In a powered elbow worn on the arm, a steel pin moves in a curved slot and stops the joint at both ends. The slot is open toward the wearer; this part shuts it. Datum: the elbow's axis on the link's inner face, with x pointing to the wrist.

- The slot is 7 mm wide on a 28 mm radius, its end centres 49° either side of -x. The link's edge runs 4 mm outside it.
- The pin is 6 mm across and stands 1 mm out of the link's face.
- Two M3 threads in the link at (-16, ±7).
- The motor's horn lies on the same face, with its round end at x = -8; it stands 5.5 mm high. Stay below it.
- Skin and sleeves brush against it; no other load.
- 150 a year.

Fingers and sleeves must not get between pin and slot, and the wearer's arm is right beside it. So this is a thin printed PETG lid that turns with the link, its outer face smooth from the bed.

It is a curved band 15 mm wide, which follows the link's own edge, with a web inward to the two screws. The web ends at x = -10.5, clear of the horn.

The pin needs a way to run, so the inner face has a blind groove, 1.6 mm deep for a tip that stands out 1 mm. The groove is 7.6 mm wide against the slot's 7, so the pin always stops on steel and never hits the plastic.

At 3.5 mm thick, 1.9 mm of floor remains over the groove, and the guard stays 2 mm lower than the horn. The outer edges are bevelled by 1 mm and the screws are countersunk, so nothing catches on cloth.

CAD program (build123d, mm):

```python
"""Elbow guard. Shuts the link's slot toward the wearer: the stop's tip runs in its blind groove.

The origin is on the elbow's axis at the link's outer face, and z points away from the wearer.
The brief's datum, the link's inner face, is at z = -T, and the guard stands on it toward -z.
"""

import math
from build123d import *

ELBOW_RANGE = (0, 100)
T = 2.66
CLEAR = {3: 3.4, 4: 4.5, 5: 5.5}
SINK_D = 6.72  # ISO 10642 M3
ELBOW_STOP_R = 28
ELBOW_STOP_D = 6
ELBOW_SLOT_W = 7
ELBOW_TAIL = 4
GUARD_T, GUARD_GROOVE, GUARD_WEB, GUARD_SCREWS = 3.5, 1.6, (-10.5, 12), [(-16, -7), (-16, 7)]
FLIP = Rot(180, 0, 0)


def outline(*corners):
    """A face through corners (x, y), or (x, y, radius) where they are rounded."""
    turning = sum(a[0] * b[1] - b[0] * a[1] for a, b in zip(corners, corners[1:] + corners[:1]))
    with BuildSketch() as sketch:
        Polygon(*[c[:2] for c in (corners if turning > 0 else corners[::-1])], align=None)
        for x, y, *radius in corners:
            if radius and radius[0]:
                fillet(sketch.vertices().sort_by_distance((x, y, 0))[0], radius[0])
    return sketch.sketch


def both_sides(half):
    """Corners on the +y side, and their mirror images."""
    return [*half, *[(x, -y, *rest) for x, y, *rest in half[::-1] if y]]


ELBOW_RIM = ELBOW_SLOT_W / 2 + ELBOW_TAIL


def elbow_track(width):
    """A curved band about the way of the elbow's stop, on the link's tail."""
    swing = (ELBOW_RANGE[1] - ELBOW_RANGE[0]) / 2 - math.degrees((ELBOW_SLOT_W - ELBOW_STOP_D) / 2 / ELBOW_STOP_R)
    with BuildSketch() as sketch:
        with BuildLine(mode=Mode.PRIVATE):
            track = CenterArc((0, 0), ELBOW_STOP_R, 180 - swing, 2 * swing)
        SlotArc(track, width)
    return sketch.sketch


with BuildPart() as guard:
    with BuildSketch(Plane.XY.offset(-T)) as blank:
        add(elbow_track(2 * ELBOW_RIM))
        add(outline(*both_sides([(-ELBOW_STOP_R, GUARD_WEB[1]), (*GUARD_WEB, 4)])))
        fillet([v for v in blank.vertices() if v.X < GUARD_SCREWS[0][0] and math.isclose(abs(v.Y), GUARD_WEB[1])], 1)
    extrude(amount=-GUARD_T)
    chamfer(guard.faces().sort_by(Axis.Z)[0].edges(), 1)
    extrude(Plane.XY.offset(-T) * elbow_track(ELBOW_SLOT_W + 0.6), GUARD_GROOVE, dir=(0, 0, -1), mode=Mode.SUBTRACT)
    with Locations(*[Pos(x, y, -T - GUARD_T) * FLIP for x, y in GUARD_SCREWS]):
        CounterSinkHole(CLEAR[3] / 2, SINK_D / 2, counter_sink_angle=90)

result = guard.part
```
